Design the lower half of a folding rotor arm for a 23 g toy quadcopter. Measure from the hinge axis, with the rotor axis at x = 16.4 mm, and heights from the ground. It turns on a 3.4 mm post from 15.5 to 20.4 that a boss continues to 23.0, and the rotor may tilt one degree. The motor has a 6 mm can from 9.7 up and a 5.4 mm end cap at 9.0, which takes 100 N when the propeller is pressed on. Two 0.5 mm leads run from the cap to the hinge, and a soft 2 mm foot stands below. The upper half joins at 18.6, with a 1.3 mm peg at (7.5, −1.1) and a tooth beyond the rotor, 2.8 mm wide, reaching 4.87 mm from its axis, its top at 20.45. The arm goes onto the post from above, past a springy rib on the body. The rib's round nose, 0.5 mm in radius, stands 203° round from the open arm and 3.4 mm from the hinge, from 21.85 to 23.1, where it holds the upper half. Make 800,000 a year, to survive 1.5 m drops.

One degree of tilt decides the bearing. A sleeve 7.4 mm long with 0.1 mm of play allows 0.8°, so it rises past the joint to 22.9. Its outside also keeps the leads off the post. ABS is stiff enough and runs dry on the post at hand speed.

The motor cage has five ribs at 5.95 ± 0.04 mm that grip the can, with steps under its rim. A 2 mm stud backs the end cap, so the 100 N goes into the floor. Below it the foot's socket is blind, 1.85 mm wide and 2.7 mm deep, and keeps the foot off the motor.

Four tall windows cool the can; a duct for the leads takes the fifth place. A windowed strap catches the tooth. Its legs are 1 mm thick and free over 4.1 mm. They follow the pod's round, so along the tooth's push they are 1.74 mm deep, and giving way by 0.32 mm strains them up to 3 × 0.32 × 0.87 / 4.1² = 5% as it closes. ABS bears about 6% once, so it is meant to close once. The windows are open downward, which lets a plain two-part mould form them.

The part in CadQuery (millimetres):

```python
"""Arm lower."""

import math
import cadquery as cq

ROTOR_XY = 30
HINGE_XY = 18.4
ARM_LENGTH = (ROTOR_XY - HINGE_XY) * math.sqrt(2)
WALL = 1
DRAFT = 1
RIB_DRAFT = 0.6
SHUT_OFF = 3  # the taper of faces on which the mould's steel shuts on steel
LEAD_IN = 0.3
SEAM_Z = 18.6
SEAM_BREAK = 0.12
POST_D = 3.4
POST_TOP = 20.4  # where the lower shell's post meets the upper shell's boss
SLEEVE_D = 5.3
SLEEVE_TOP = 22.9
HINGE_PLAY = 0.1
DETENT_AT = 203  # round the hinge, from the open arm
DETENT_NOSE_R = 0.5
DETENT_TIP = 3.4  # from the hinge to the nose of the unbent rib
DETENT_PRELOAD = 0.3  # how far the rib stays bent with the arm on a stop; the hinge's play takes 0.1 of it
NOTCH_APEX = 3.35  # from the hinge
NOTCH_ANGLE = 120  # between its flanks; so wide that the nose rides out of it dry
NOTCH_ROUND = 0.45
ARM_WIDTH = 5.8
ARM_HALF_DEPTH = 3.1
ARM_ROUND = 0.4
ARM_BLEND = 0.8  # from the beam into the pod
ROOT_R = 4.1
PEG_AT = (7.5, -1.1)
PEG_D = 1.3
PEG_BOSS_D = 3.4
PEG_PRESS = 0.04
LEAD_PINCH = 0.85  # between the peg's boss and a rib; it grips both leads
LEAD_GROOVE = (3.2, 1.2)  # outer radius, and depth in each half; the leads lie in it one over the other, round the sleeve
LEAD_SLOT_AT = 122  # round the hinge, where the leads leave through a slot in the upper half's roof
POD_R = 4.3
POD_BORE_R = 3.38  # at the seam
POD_CONE_Z = 9.2
POD_BOTTOM = 4.3
POD_BOTTOM_R = 2.1
POD_BOTTOM_ROUND = 1.2
POD_WINDOWS = 5
WINDOW_WIDTH = 2.7
WINDOW_TOP = 15.2
WINDOW_R = 2.55
WINDOW_ROUND = 1.1
GRIP_RIB = 1.05
SEAT_D = 5.95  # between the grip ribs
CAP_REST = (2, 0.3)  # diameter of the stud under the motor's end cap, and how far it stands off the axis, away from the leads
DUCT_WIDTH = 3.4
DUCT_REACH = 5.45
DUCT_BOTTOM = 7
STRAP_R = (4.55, 5.55)
STRAP_ARC = 78
STRAP_Z = (15.7, 21.6)
STRAP_ROOT_Z = 16.5  # the legs are free above this
STRAP_ROUNDS = (1.2, 0.45)  # outside and inside the legs' roots
STRAP_WINDOW_WIDTH = 3  # at its top
STRAP_WINDOW_TOP = 20.6
FOOT_SOCKET = (1.85, 2.7)  # diameter and depth; its blind end takes the landing
MOTOR_Z = 9
MOTOR_CAP = (5.4, 0.7)
ARM_BOTTOM = SEAM_Z - ARM_HALF_DEPTH
POST_TIP_D = POST_D - 2 * math.tan(math.radians(RIB_DRAFT)) * (POST_TOP - ARM_BOTTOM)
NOTCH_FLANK = math.radians(NOTCH_ANGLE / 2)
NOTCH_ASIDE = ((DETENT_TIP + DETENT_NOSE_R + DETENT_PRELOAD - NOTCH_APEX) * math.sin(NOTCH_FLANK) - DETENT_NOSE_R) / math.cos(NOTCH_FLANK)
FOOT_TOP = POD_BOTTOM + FOOT_SOCKET[1]
LEAN = math.tan(math.radians(DRAFT))
RIB_LEAN = math.tan(math.radians(RIB_DRAFT))
SHUT_LEAN = math.tan(math.radians(SHUT_OFF))
POD = (ARM_LENGTH, 0, 0)


def turned(profile, rounds=(), arc=360):
    """A solid of revolution about z from (radius, z) corners; rounds lists (corner's index, radius)."""
    section = cq.Sketch().polygon([*profile, profile[0]])
    for index, radius in rounds:
        section = section.reset().vertices(cq.NearestToPointSelector(profile[index])).fillet(radius)
    return cq.Workplane("XZ").placeSketch(section).revolve(arc, (0, 0, 0), (0, 1, 0))


def pin(d, z0, z1, lead=0.0, draft=RIB_DRAFT):
    """A round post of diameter d at z0 that narrows toward z1, where it may end in a lead-in."""
    way, r = math.copysign(1, z1 - z0), d / 2 - abs(z1 - z0) * math.tan(math.radians(draft))
    tip = [(r, z1 - way * lead), (r - lead, z1)] if lead else [(r, z1)]
    return turned([(0, z0), (d / 2, z0), *tip, (0, z1)])


def mouth(d, z, way, lead=LEAD_IN):
    """The lead-in of a hole of diameter d that starts at z and runs up (1) or down (-1)."""
    return turned([(0, z - way * lead), (d / 2 + 2 * lead, z - way * lead), (d / 2 - lead / 2, z + way * 1.5 * lead), (0, z + way * 1.5 * lead)])


def block(x0, x1, y0, y1, z0, z1, draft=RIB_DRAFT):
    """A rib or a pocket that has these sizes at z0 and narrows toward z1."""
    less = 2 * abs(z1 - z0) * math.tan(math.radians(draft))
    return (
        cq.Workplane("XY", origin=((x0 + x1) / 2, (y0 + y1) / 2, z0))
        .rect(abs(x1 - x0), abs(y1 - y0))
        .workplane(offset=z1 - z0)
        .rect(abs(x1 - x0) - less, abs(y1 - y0) - less)
        .loft(ruled=True)
    )


def beam():
    """Root and beam below the seam."""
    return (
        pin(2 * ROOT_R, SEAM_Z, ARM_BOTTOM, draft=DRAFT)
        .union(block(0, ARM_LENGTH, -ARM_WIDTH / 2, ARM_WIDTH / 2, SEAM_Z, ARM_BOTTOM, DRAFT))
        .edges("<Z")
        .filter(lambda e: e.Center().x < ARM_LENGTH - 1)
        .fillet(ARM_ROUND)
    )


def channel():
    """The room in the beam."""
    half = ARM_WIDTH / 2 - WALL + LEAN
    return block(0, ARM_LENGTH, -half, half, SEAM_Z + 1, ARM_BOTTOM + WALL, DRAFT)


def lead_groove():
    """Open toward the seam, in the root. It takes the leads from the beam round the sleeve to the slot."""
    r, depth = LEAD_GROOVE
    profile = [(SLEEVE_D / 2 - 0.1, SEAM_Z), (SLEEVE_D / 2 - 0.1, SEAM_Z - depth), (r - LEAN * depth, SEAM_Z - depth), (r, SEAM_Z)]
    return turned(profile, arc=LEAD_SLOT_AT + 10)


def hinge_bore():
    """Follows the draft of the post from below and that of the upper shell's boss from above, so that the play is the same all along."""
    waist = (POST_TIP_D + HINGE_PLAY) / 2
    return turned([(0, ARM_BOTTOM), ((POST_D + HINGE_PLAY) / 2, ARM_BOTTOM), (waist, POST_TOP), (waist + RIB_LEAN * (SLEEVE_TOP - POST_TOP), SLEEVE_TOP), (0, SLEEVE_TOP)])


def pod_cage():
    """The lower pod with its cone."""
    profile = [(0, SEAM_Z), (POD_R, SEAM_Z), (POD_R - RIB_LEAN * (SEAM_Z - POD_CONE_Z), POD_CONE_Z), (POD_BOTTOM_R, POD_BOTTOM), (0, POD_BOTTOM)]
    return turned(profile, [(2, POD_BOTTOM_ROUND), (3, POD_BOTTOM_ROUND)]).translate(POD)


def cage_room():
    """The room in the lower pod. Behind the windows it tapers, and there the cavity's steel shuts on the core."""
    r, arch, knee, floor = POD_BORE_R, WINDOW_TOP + 0.2, POD_CONE_Z + 0.2, FOOT_TOP + WALL
    narrow = r - RIB_LEAN * (SEAM_Z - arch)
    return turned([(0, SEAM_Z + 1), (r + RIB_LEAN, SEAM_Z + 1), (narrow, arch), (narrow - SHUT_LEAN * (arch - knee), knee), (WINDOW_R + 0.1, floor), (0, floor)]).translate(POD)


def duct(inset=0.0):
    """Takes the motor's leads from under its end cap up to the beam."""
    half = DUCT_WIDTH / 2 - inset + 0.1
    solid = block(ARM_LENGTH - DUCT_REACH + inset - 0.1, ARM_LENGTH - 1, -half, half, SEAM_Z + 1 if inset else SEAM_Z - 1, DUCT_BOTTOM + inset)
    if not inset:
        solid = solid.edges().filter(lambda e: e.Center().z < SEAM_Z - 1.5 and e.Center().x < ARM_LENGTH - 2).fillet(ARM_ROUND)
    return solid


def round_pod(shape, first=0.0):
    return [shape.rotate((0, 0, 0), (0, 0, 1), first + 360 * k / POD_WINDOWS).translate(POD) for k in range(POD_WINDOWS)]


def cage_windows():
    """Four tall windows, open down through the cone; the duct stands where a fifth would be."""
    half, flare = WINDOW_WIDTH / 2, RIB_LEAN * (WINDOW_TOP - POD_BOTTOM)
    arch = (
        cq.Sketch()
        .polygon([(-half - flare, POD_BOTTOM), (half + flare, POD_BOTTOM), (half, WINDOW_TOP), (-half, WINDOW_TOP), (-half - flare, POD_BOTTOM)])
        .vertices(">Y")
        .fillet(WINDOW_ROUND)
    )
    window = (
        cq.Workplane("YZ")
        .placeSketch(arch)
        .extrude(POD_R + 1)
        .intersect(pin(4, POD_BOTTOM - 1, WINDOW_TOP + 1).translate((WINDOW_R + 2, 0, 0)))
    )
    return round_pod(window, 180)[1:]


def grip_ribs():
    """Five ribs without draft that press on the can, each with a lead-in at the seam and a step. The can is pressed down onto the lower steps."""
    grip, out = SEAT_D / 2, POD_BORE_R + 0.1
    steps = [(grip, MOTOR_Z + MOTOR_CAP[1]), (MOTOR_CAP[0] / 2 + 0.05, MOTOR_Z + MOTOR_CAP[1]), (MOTOR_CAP[0] / 2, POD_CONE_Z - 1.2), (out, POD_CONE_Z)]
    rib = turned([(out, SEAM_Z), (grip + LEAD_IN, SEAM_Z), (grip, SEAM_Z - 1), *steps]).intersect(
        block(1, POD_R, -GRIP_RIB / 2, GRIP_RIB / 2, POD_BOTTOM + 2, SEAM_Z)
    )
    return round_pod(rib)


def detent_notch(angle, aside, z0, z1):
    """A shallow groove down the root. It lets the nose of the body's springy rib by as the arm is put on, in line with the upper half's groove, where the nose then rests on one flank and pushes the arm against its stop."""
    reach = 2
    sections = []
    for z in (z0, z1):
        apex = NOTCH_APEX + 1.6 * RIB_LEAN * (ARM_HALF_DEPTH + 1 - abs(z - SEAM_Z))
        flanks = [(apex + reach, aside + side * reach * math.tan(NOTCH_FLANK)) for side in (-1, 1)]
        section = cq.Sketch().polygon([(apex, aside), *flanks, (apex, aside)]).vertices("<X").fillet(NOTCH_ROUND)
        sections.append(section.moved(cq.Location(cq.Vector(0, 0, z))))
    return cq.Workplane("XY").placeSketch(*sections).loft(ruled=True).rotate((0, 0, 0), (0, 0, 1), angle)


def strap_window():
    """The window in the strap, open downward so that the cavity forms it."""
    start = STRAP_Z[0] - 1
    half = STRAP_WINDOW_WIDTH / 2 + SHUT_LEAN * (STRAP_WINDOW_TOP - start)
    return block(POD_R - 1.5, POD_R + 2, -half, half, start, STRAP_WINDOW_TOP, SHUT_OFF)


def strap_relief():
    """Lowers the pod's rim behind the strap's two legs."""
    relief = block(POD_BORE_R - 0.4, STRAP_R[0] + 0.25, -1, 1, SEAM_Z + 1, STRAP_ROOT_Z, SHUT_OFF)
    return [relief.rotate((0, 0, 0), (0, 0, 1), side * (STRAP_ARC / 2 - 9)).translate(POD) for side in (-1, 1)]


def arm_half(pod, room):
    """Beam and pod as one hollow shell, with the edge broken along the seam."""
    hollow = channel().cut(pin(2 * POD_R + 0.1, ARM_BOTTOM, SEAM_Z + 1).translate(POD))
    half = (
        beam()
        .union(pod)
        .edges("%CIRCLE")
        .filter(lambda e: abs(e.Center().z - ARM_BOTTOM) < 0.01 and e.Center().x > ARM_LENGTH / 2)
        .fillet(ARM_BLEND)
    )
    half = half.faces(">Z").edges().chamfer(SEAM_BREAK)
    return half.union(duct()).cut(hollow).cut(room)


inner, outer = STRAP_R
heel, crook = (outer, STRAP_Z[0]), (inner - 0.03, STRAP_ROOT_Z)
half = inner * math.sin(math.radians(STRAP_ARC / 2)) + 0.3
shoulders = (
    cq.Sketch()
    .polygon([(-half - 0.1, STRAP_Z[0] - 1), (half + 0.1, STRAP_Z[0] - 1), (half, STRAP_Z[1] + 0.05), (-half, STRAP_Z[1] + 0.05), (-half - 0.1, STRAP_Z[0] - 1)])
    .vertices(">Y")
    .fillet(1)
)
strap = (
    turned(
        [(POD_R - WALL / 2, STRAP_Z[0]), heel, (outer, STRAP_Z[1]), (inner + LEAD_IN, STRAP_Z[1]), (inner + 0.02, STRAP_Z[1] - 0.5), crook, (POD_R - WALL / 2, STRAP_ROOT_Z)],
        [(1, STRAP_ROUNDS[0]), (5, STRAP_ROUNDS[1])],
        STRAP_ARC,
    )
    .rotate((0, 0, 0), (0, 0, 1), -STRAP_ARC / 2)
    .intersect(cq.Workplane("YZ").placeSketch(shoulders).extrude(2 * POD_R))
    .cut(strap_window())
)
pinch = (
    block(PEG_AT[0] - WALL / 2 - 0.05, PEG_AT[0] + WALL / 2 + 0.05, PEG_AT[1] + PEG_BOSS_D / 2 + LEAD_PINCH, ARM_WIDTH / 2 - WALL / 2, ARM_BOTTOM + WALL / 2, SEAM_Z)
    .faces(">Z")
    .edges("<Y")
    .chamfer(LEAD_IN)
)
peg_boss = pin(PEG_BOSS_D, ARM_BOTTOM + WALL, SEAM_Z, LEAD_IN / 2).translate((*PEG_AT, 0))

arm = arm_half(pod_cage(), cage_room()).cut(duct(WALL))
for rib in grip_ribs():
    arm = arm.union(rib)
arm = arm.union(pin(CAP_REST[0], FOOT_TOP + WALL, MOTOR_Z).translate((ARM_LENGTH + CAP_REST[1], 0, 0)))  # backs the end cap when a propeller is pushed on or struck
for opening in cage_windows() + strap_relief():
    arm = arm.cut(opening)
arm = (
    arm.union(strap.translate(POD))
    .cut(pin(FOOT_SOCKET[0], POD_BOTTOM, FOOT_TOP, draft=0).translate(POD))
    .cut(mouth(FOOT_SOCKET[0], POD_BOTTOM, 1, LEAD_IN / 2).translate(POD))
    .union(pinch)
    .union(peg_boss)
    .cut(pin(PEG_D - PEG_PRESS, SEAM_Z, ARM_BOTTOM + WALL, draft=0).translate((*PEG_AT, 0)))
    .cut(lead_groove())
    .union(pin(SLEEVE_D + 2 * RIB_LEAN * (ARM_HALF_DEPTH - WALL), ARM_BOTTOM + WALL, SLEEVE_TOP, LEAD_IN / 2))  # the bearing, which also keeps the leads off the post
    .cut(hinge_bore())
    .cut(mouth(POST_D + HINGE_PLAY, ARM_BOTTOM, 1))
    .cut(mouth(POST_D, SLEEVE_TOP, -1, LEAD_IN / 2))
    .cut(detent_notch(DETENT_AT, NOTCH_ASIDE, ARM_BOTTOM - 0.1, SEAM_Z))
)

result = arm
```
